Please design the pin on which a door chain's shackle swings. Measure along the pin from the middle of the shackle's jaw.

The shackle's two cheeks are each 2 mm thick, with inner faces at +2.75 and −2.75 mm. The hole in the positive cheek is 4.3 mm, in the negative one 3.1 mm. Between them sits the slider's lug, 5 mm thick, with a 4.4 mm hole. The lug must stay free to swing after the pin is secured, and the pin must never come out.

The chain pulls with 500 N across the pin, shared by the cheeks. Fingers touch its ends, and a soft sleeve lies close by. Around the axis there is 5.35 mm of room toward the slider's collar. The hall is damp. 100,000 a year.

With the lug pulling between two cheeks, the pin bends most at its middle: 625 N·mm. A 4.2 mm shank takes that at 86 MPa. At 3 mm it would be 236 MPa, too much for annealed stainless 304.

The shank runs through the wide hole and the lug and ends in a shoulder on the inner face of the far cheek. Only a 3 mm tail goes on through the small hole, and it is riveted over to 4.5 mm across and 0.7 mm high. The shoulder takes the force of the riveting, so the cheeks are not pressed onto the lug. In the far cheek the tail bends at about 94 MPa.

At the other end is a head 7 mm across and 1.3 mm high, its edge rounded by 0.7 mm for the fingers and the sleeve. Shank, tail and head are all formed from wire by cold heading, which wastes no metal.

The model, in CadQuery:

```python
"""Cross pin. z = 0 is the middle of the jaw. The shoulder takes the riveting, so that the cheeks stay clear of the lug."""

import cadquery as cq

RIVET_D = 3
RIVET_LEAD = 0.3
SET_D, SET_H = 4.5, 0.7
PIN_D = 4.2
SHACKLE_T = 2
JAW_W = 5.5
PIN_HEAD_D, PIN_HEAD_H, PIN_HEAD_R = 7, 1.3, 0.7


def riveted_end(z, is_set):
    """A rivet's end below z: its flat head, or the chamfered tail from which that is upset."""
    d, h = (SET_D, SET_H) if is_set else (RIVET_D, SET_H * (SET_D / RIVET_D) ** 2)
    end = cq.Workplane("XY", origin=(0, 0, z - h)).circle(d / 2).extrude(h)
    return end if is_set else end.faces("<Z").edges().chamfer(RIVET_LEAD)


is_set = True

grip = JAW_W + 2 * SHACKLE_T
pin = (
    cq.Workplane("XY")
    .cylinder(grip, RIVET_D / 2)
    .union(
        cq.Workplane("XY", origin=(0, 0, -JAW_W / 2))
        .circle(PIN_D / 2)
        .extrude(JAW_W + SHACKLE_T)
    )
    .union(
        cq.Workplane("XY", origin=(0, 0, grip / 2))
        .circle(PIN_HEAD_D / 2)
        .extrude(PIN_HEAD_H)
    )
    .faces(">Z")
    .edges()
    .fillet(PIN_HEAD_R)
    .union(riveted_end(-grip / 2, is_set))
)

result = pin
```
